If a robot's control fails, its arm can swing round at full speed with 780 J in it, and the push of its drive makes that about 900 J. Something cheap to replace has to take that, and spare the two iron castings. We need 200 a year, and spares.

A lug on the turning casting has an upright 25 mm reamed hole, 56 mm long. An M8 set screw enters it from the side, 44 mm above the lug's lower face. The fixed casting has a rib whose top is 65 mm below that face. A polyurethane bush of 25 mm bore goes round the part from 56 to 80 mm below the face and meets the rib first.

The part must still catch the rib after it has given way, and must not drop out of the lug. Below the rib's top, 26 mm are free.

The pin is meant to bend. Bending over an angle takes up far more energy than springing back, and the castings never see more than the force that bends it.

The hole fixes 25 mm. In quenched and tempered 42CrMo4, at about 900 MPa, the full plastic moment is 25³/6 × 900 = 2,340 N·m. The rib first presses about 72 mm below the lug, with 32 kN. As the pin leans back, only the rib's top edge still bears on it, 65 mm below the lug, and the force rises to 2,340/0.065 = 36 kN; rib and lug must bear that. Taking 900 J needs 900/2,340 = 0.38 rad, or 22°, and I allow 25°. This steel is tough enough to bend that far; a hardened pin might snap.

It hangs 87 mm out of the lug, 22 mm past the rib's top, so it still catches when bent. It is a plain turned bar wherever it bends. The 21 mm groove for the set screw is high in the lug, away from the bend.

CAD program (OpenSCAD, mm):

```openscad
// J1 stop pin. A plain bar wherever it bends; a set screw in the groove at its top keeps it in the lug.
// Heights count up from the underside of the robot's foot: the lug's lower face is at z = 231, the rib's top at z = 166.

$fn = 96;

PLAY = 0.04;
J1_PIN_D = 25;
J1_PIN_TIP = 144;
J1_LUG_Z = [231, 287];
J1_PIN_GROOVE = [21, 9];
J1_PIN_SCREW_Z = 275;

J1_PIN_R = (J1_PIN_D - PLAY) / 2;
J1_GROOVE_Z = [for (s = [-1, 1]) J1_PIN_SCREW_Z + s * J1_PIN_GROOVE[1] / 2];

r = J1_PIN_R;
root = J1_PIN_GROOVE[0] / 2;
end = J1_LUG_Z[1];

rotate_extrude()
    polygon([
        [0, J1_PIN_TIP],
        [r - 1, J1_PIN_TIP],
        [r, J1_PIN_TIP + 1],
        [r, J1_GROOVE_Z[0]],
        [root, J1_GROOVE_Z[0]],
        [root, J1_GROOVE_Z[1]],
        [r, J1_GROOVE_Z[1]],
        [r, end - 1],
        [r - 1, end],
        [0, end]
    ]);
```
